This base carries the lamp and circuit board of a motor's optical encoder. Heights run rearward from its seat on the motor's bracket; positions are radius and angle.
- Bracket pilot 45.98 across, 2 deep below the seat; M3 threads at 20, 90/210/330°
- Screw heads on the bracket, 5.6 x 2.4 high, at 16.5, 30/150/270°
- A 13 mm hub turns through the middle; its 20 mm flange spins at 14 to 16, and its 32 mm disc at 16 to 17
- Lamp: body 4.7 across, 6.2 high, at 13, 0°, its rim seated from below at 8; legs rise through a 4.24 spacer at 19.3, 0°
- Board underside at 19.5; M3 x 6 screws at 20, 60/180/300°; 2.5 mm dowels, sunk 4, at 20, 30/240°
- The cover's columns, inner edges at radius 26, at 30/150/210/330°, are lowered over it blind and need centring
- 80 °C; 50,000 a year

Posts, bosses and a hollow underside all face along one axis, so the base is die-cast in A380 without slides. The faces that place the optics are then machined.

It is an upturned cup with a floor 2.5 mm thick. The 8 mm room beneath clears the bracket's screw heads and the lamp's bent legs. A 1.5 mm lip, bored to 46 mm, centres the cup on the pilot.

Three posts for the screws and two for the dowels rise to 19.5 and are milled together, so the board lies flat. They stand at radius 20, about 1 mm clear of the disc. The dowel holes are reamed to 2.48 mm for a press fit. A boss 2.5 mm high lengthens the lamp's 4.8 mm hole and keeps the lamp upright.

Outside, the wall is a cone from 46.6 mm at the floor to 51.2 mm at the foot. The narrow end leads the cover's columns in, and the foot leaves them about 0.35 mm.

CAD program (FreeCAD, mm):

```python
"""Encoder base."""

import FreeCAD as App
import Part
from FreeCAD import Vector
from math import cos, radians, sin, tan

CORE_DRAFT = 3
ROOT_R = 0.5
M3, M3_CORE, M3_CLEAR = 3, 2.5, 3.4
M3_THREAD_L, M3_DRILL_L = 5.5, 6.5  # blind holes
DRILL_POINT = 118
POCKET_FLOOR_R = 0.8
EDGE = 0.3
BASE_Z = 90  # the encoder's seat
BASE_PILOT_D = 46
BASE_SCREW_R, BASE_ANGLES = 20, (90, 210, 330)
BASE_D, BASE_TOP_D, BASE_BORE, BASE_LIP_H = 51.2, 46.6, 43.5, 1.5  # its cone leads the cover's columns in, and its foot centres them within 0.35
BASE_ROOM_H, BASE_FLOOR_T, BASE_HOLE_D, BASE_BOSS_D = 8, 2.5, 15, 7
BASE_H = BASE_ROOM_H + BASE_FLOOR_T
POST_R, POST_D, POST_ANGLES = 20, 6.2, (60, 180, 300)
GUIDE_ANGLES = (30, 240)
GUIDE_POST_D = 5.5
GUIDE_L = 8
GUIDE_HOLE_D, GUIDE_HOLE_L, GUIDE_DRILL_D, GUIDE_DRILL_L = 2.48, GUIDE_L / 2, 2.3, 5
TRACK_R = 13
LAMP_HOLE_D, LAMP_BOSS_D, LAMP_BOSS_H = 4.8, 7.5, 2.5
LEG_R = 19.3
LEG_WINDOW_D = 4.3
DISC_Z = 106
DISC_T = 1
DISC_GAP = 0.2
MASK_T = 0.5
DETECTOR_T = 1.8
BOARD_Z = DISC_Z + DISC_T + DISC_GAP + MASK_T + DETECTOR_T


def polar(radius, angle):
    return radius * cos(radians(angle)), radius * sin(radians(angle))


BASE_SCREWS = [polar(BASE_SCREW_R, a) for a in BASE_ANGLES]
POSTS = [polar(POST_R, a) for a in POST_ANGLES]
GUIDES = [polar(POST_R, a) for a in GUIDE_ANGLES]


def revolved(points):
    """A closed outline of (radius, z) points, revolved about Z."""
    outline = Part.makePolygon([Vector(r, 0, z) for r, z in points + points[:1]])
    return Part.Face(outline).revolve(Vector(0, 0, 0), Vector(0, 0, 1), 360)


def blind_hole(d, depth, drill_d, drill_depth):
    """A tapped hole that runs down from z = 0 and ends in its drill's point."""
    point = drill_d / 2 / tan(radians(DRILL_POINT / 2))
    return revolved([(0, 0), (d / 2, 0), (d / 2, -depth), (drill_d / 2, -depth), (drill_d / 2, -drill_depth), (0, -drill_depth - point)])


def through_hole(d, x, y):
    return Part.makeCylinder(d / 2, BASE_LIP_H + BASE_H + LAMP_BOSS_H + 2, Vector(x, y, -BASE_LIP_H - 1))


def post(d, height, taper, x, y):
    """A drafted post that stands on the top of the base."""
    return Part.makeCone(d / 2, d / 2 - height * tan(radians(taper)), height, Vector(x, y, BASE_H))


def circles(shape, d, z):
    return [e for e in shape.Edges if isinstance(e.Curve, Part.Circle) and abs(e.Curve.Radius - d / 2) < 1e-4 and abs(e.Curve.Center.z - z) < 1e-4 and abs(e.Curve.Axis.z) > 0.99]


def base_body():
    """The encoder base as cast; z = 0 is the face that stands on the bracket."""
    inner = BASE_ROOM_H * tan(radians(CORE_DRAFT))
    body = revolved([(BASE_BORE / 2, 0), (BASE_BORE / 2, -BASE_LIP_H), (BASE_D / 2, -BASE_LIP_H), (BASE_D / 2, 0), (BASE_TOP_D / 2, BASE_H), (0, BASE_H), (0, BASE_ROOM_H), (BASE_BORE / 2 - inner, BASE_ROOM_H)])
    body = body.makeFillet(POCKET_FLOOR_R, circles(body, BASE_BORE - 2 * inner, BASE_ROOM_H))
    bosses = [Part.makeCone(BASE_BOSS_D / 2 - inner, BASE_BOSS_D / 2, BASE_ROOM_H, Vector(x, y, 0)) for x, y in BASE_SCREWS]
    body = body.multiFuse(bosses).removeSplitter()
    post_h = BOARD_Z - BASE_Z - BASE_H
    posts = [post(POST_D, post_h, 2, x, y) for x, y in POSTS]
    posts += [post(GUIDE_POST_D, post_h, 2, x, y) for x, y in GUIDES]
    posts.append(post(LAMP_BOSS_D, LAMP_BOSS_H, CORE_DRAFT, TRACK_R, 0))
    body = body.multiFuse(posts).removeSplitter()
    return body.makeFillet(ROOT_R, [edge for d in (LAMP_BOSS_D, POST_D, GUIDE_POST_D) for edge in circles(body, d, BASE_H)])


base = base_body()
base = base.cut(Part.makeCylinder(BASE_PILOT_D / 2, BASE_LIP_H, Vector(0, 0, -BASE_LIP_H))).removeSplitter()
base = base.makeChamfer(EDGE, circles(base, BASE_PILOT_D, -BASE_LIP_H))

holes = [through_hole(BASE_HOLE_D, 0, 0)]
holes += [through_hole(M3_CLEAR, x, y) for x, y in BASE_SCREWS]
holes.append(through_hole(LAMP_HOLE_D, TRACK_R, 0))
holes.append(through_hole(LEG_WINDOW_D, LEG_R, 0))
for x, y in POSTS:
    holes.append(blind_hole(M3, M3_THREAD_L, M3_CORE, M3_DRILL_L).translated(Vector(x, y, BOARD_Z - BASE_Z)))
for x, y in GUIDES:
    holes.append(blind_hole(GUIDE_HOLE_D, GUIDE_HOLE_L, GUIDE_DRILL_D, GUIDE_DRILL_L).translated(Vector(x, y, BOARD_Z - BASE_Z)))
for hole in holes:
    base = base.cut(hole)

result = base.removeSplitter()
Part.show(result)
```
